We need the bracket that carries a chainsaw ahead of a combat robot; one a year. Sizes are from the axle's middle: x forward, z up.

It bolts to an upright face at x = 221, on posts 195 mm either side of the middle, with M6 at z = 175, 235, 295 and 332. Between the posts, a cross tube of the frame backs this face from z = 322 to 342.

Saw and castor need a plane that rises forward at 43° from x = 226, z = 130. Distances up that plane:
- steel ties below: M6 at 28, ±125 across
- an 8 mm stiffening plate on top: M6 at 190, 276 and 292, ±135 across
- saw: M8 at 312, 360 and 422, 18 right of the middle
- castor below: M6, 56 × 42 pattern centred on 468

The robot lands on that castor with an estimated 3.3 kN, which the stiffening plate brings back to its own screws. The saw's tip sees 500 N. Other machines will hit the bracket. Weight is tight.

A sloping bed alone would fold at its root, so it needs deep sides to carry the load back to the posts. One blank gives both: 3 mm 5052, laser-cut and folded at 4 mm inside radius, which this alloy takes well.

The bed is 300 mm wide up to 323 mm along the slope, then tapers to 88 mm at the tip, where only the castor and stiffening plate need it. Cheeks stand up along the wide part, and at the back they turn outward as flanges onto the posts, with four M6 holes each. On landing, the bed's root pulls forward on the steel ties, which hold it to the frame, and the cheeks press back on the cross tube near their top. That height of about 200 mm resists the landing. The flanges alone would not: their bolts stand 45 mm out from the cheeks, and 3 mm sheet would bend over that reach.

A cheek's free upper edge could buckle. A crease with a triangle bent 10° stiffens it, without another piece or weld.

The stiffening plate's screws lie close beside the cheeks' bends, where holes would be pulled out of shape. They are drilled after folding. The creases and flanges are folded before the cheeks, while the press can still reach them.

The part in CadQuery (millimetres):

```python
"""Saw bracket, drawn with its bed flat.
The origin is the bed's root, at x = 226, z = 130 from the axle's middle. Here x runs up the slope, y to the left, and z up from the bed's underside."""

import math
import cadquery as cq

M6_CLEAR = 6.6
M8_CLEAR = 8.5
PLATE = 3
PLATE_R = 4  # inside radius of the bends
TUBE = 20
FRAME_W = 410
FRAME_FRONT = 220
SIDE_Y = (FRAME_W - TUBE) / 2
FRONT_T = 1  # sheet between the posts and the flanges
BED_ANGLE, BED_W, BED_START, BED_L, BED_WIDE_L, BED_TIP_W = 43, 300, 3, 522, 323, 88
BED_ROOT = (226, 130)
FLANGE_X = FRAME_FRONT + FRONT_T
FLANGE_Z, BRACKET_BOLTS_Z = (158, 345), (175, 235, 295, 332)
CHEEK_PEAK, CREASE_REAR, CREASE_RISE, CREASE_ANGLE = (398, 421), (266, 369), 14, 10
NOSE_CASTOR_S = 468
TIE_Y = 125
TIE_BOLT_S = 28
DOUBLER_SCREWS_S, DOUBLER_SCREWS_Y = (190, 276, 292), 135  # they stand back from the cheeks' ends
FOOT_SCREWS_S = (312, 360, 422)
FOOT_SCREWS_Y = -18
CASTOR_HX = 56  # bolt holes apart, along the plate's length
CASTOR_HY = 42  # bolt holes apart, along its width
SIDES = (-1, 1)


def grid(pitch_x, pitch_y):
    return [(i * pitch_x / 2, j * pitch_y / 2) for i in SIDES for j in SIDES]


BED = cq.Location((BED_ROOT[0], 0, BED_ROOT[1]), (0, 1, 0), -BED_ANGLE)
DOUBLER_SCREWS = [(s, k * DOUBLER_SCREWS_Y) for k in SIDES for s in DOUBLER_SCREWS_S]
NOSE_CASTOR_HOLES = [(NOSE_CASTOR_S + x, y) for x, y in grid(CASTOR_HX, CASTOR_HY)]
FOOT_HOLES = [(s, FOOT_SCREWS_Y) for s in FOOT_SCREWS_S]


def fold(edge, width, angle, t, r):
    """A bend at the edge of a sheet, and the location of the flange after it.
    edge lies on the sheet's underside, x along the bend and y off the flat; a positive angle folds up."""
    hinge = t + r if angle > 0 else -r
    bend = (
        cq.Workplane("XZ")
        .rect(width, t, centered=(True, False))
        .revolve(abs(angle), (0, hinge), (math.copysign(1, angle), hinge))
    )
    turn = cq.Location((0, 0, hinge), (1, 0, 0), angle) * cq.Location((0, 0, -hinge))
    return bend.val().moved(edge), edge * turn


def rim(x, y, angle):
    """The edge of a flat sheet at x, y, with the flange leaving it at that angle from +y."""
    return cq.Location((x, y, 0), (0, 0, 1), angle)


def tab(width, length, r, holes, d):
    """A flange from y = 0, with round outer corners and holes."""
    return (
        cq.Workplane("XY")
        .rect(width, length, centered=(True, False))
        .pushPoints(holes)
        .circle(d / 2)
        .extrude(PLATE)
        .edges("|Z")
        .edges(">Y")
        .fillet(r)
    )


def in_bed(x, z):
    return (BED.inverse * cq.Location((x, 0, z))).toTuple()[0]


def flat(p, plane):
    return (plane.inverse * cq.Location(p)).toTuple()[0][:2]


def edge(plane, a, b, s):
    """The edge from a to b of a cheek on side s."""
    angle = math.degrees(math.atan2(s * (b[1] - a[1]), s * (b[0] - a[0])))
    return plane * cq.Location(((a[0] + b[0]) / 2, (a[1] + b[1]) / 2, 0), (0, 0, 1), angle)


corner = PLATE + PLATE_R
half, start = BED_W / 2 - corner, 20

bracket = (
    cq.Workplane("XY")
    .polyline([
        (BED_START, -half), (BED_WIDE_L, -half), (BED_L, -BED_TIP_W / 2),
        (BED_L, BED_TIP_W / 2), (BED_WIDE_L, half), (BED_START, half),
    ])
    .close()
    .pushPoints([*DOUBLER_SCREWS, *NOSE_CASTOR_HOLES, *[(TIE_BOLT_S, s * TIE_Y) for s in SIDES]])
    .circle(M6_CLEAR / 2)
    .pushPoints(FOOT_HOLES)
    .circle(M8_CLEAR / 2)
    .extrude(PLATE)
    .edges("|Z")
    .edges(">X")
    .fillet(8)
)

for s in SIDES:
    bend, cheek = fold(rim((start + BED_WIDE_L) / 2, s * half, 90 - 90 * s), BED_WIDE_L - start, 90, PLATE, PLATE_R)
    root = FLANGE_X + corner
    back = [flat(in_bed(root, z), cheek) for z in FLANGE_Z]
    crease = [flat(in_bed(*CREASE_REAR), cheek), flat((BED_WIDE_L, 0, corner + CREASE_RISE), cheek)]
    side = (
        cq.Workplane("XY")
        .polyline([
            flat((start, 0, corner), cheek),
            flat((BED_WIDE_L, 0, corner), cheek),
            crease[1],
            crease[0],
            flat(in_bed(root + 8, FLANGE_Z[1] + 10), cheek),
            back[1],
            back[0],
        ])
        .close()
        .extrude(PLATE)
    )
    bracket = bracket.union(bend).union(side.val().moved(cheek))

    # turned outward, onto the front post
    back_l = math.dist(*back)
    bend, flange = fold(edge(cheek, *back, s), back_l, -90, PLATE, PLATE_R)
    bolts = [(s * (z - sum(FLANGE_Z) / 2), SIDE_Y - BED_W / 2 - PLATE_R) for z in BRACKET_BOLTS_Z]
    post_tab = tab(back_l, (FRAME_W - BED_W) / 2 - PLATE_R, 4, bolts, M6_CLEAR)
    bracket = bracket.union(bend).union(post_tab.val().moved(flange))

    # the crease stiffens the cheek
    crease_l = math.dist(*crease)
    crease_edge = edge(cheek, *crease, s)
    peak = flat(in_bed(*CHEEK_PEAK), crease_edge)
    bend, upper = fold(crease_edge, crease_l, CREASE_ANGLE, PLATE, PLATE_R)
    wing = (
        cq.Workplane("XY")
        .polyline([(-crease_l / 2, 0), (crease_l / 2, 0), peak])
        .close()
        .extrude(PLATE)
        .edges("|Z")
        .edges(">Y")
        .fillet(6)
    )
    bracket = bracket.union(bend).union(wing.val().moved(upper))

result = bracket
```
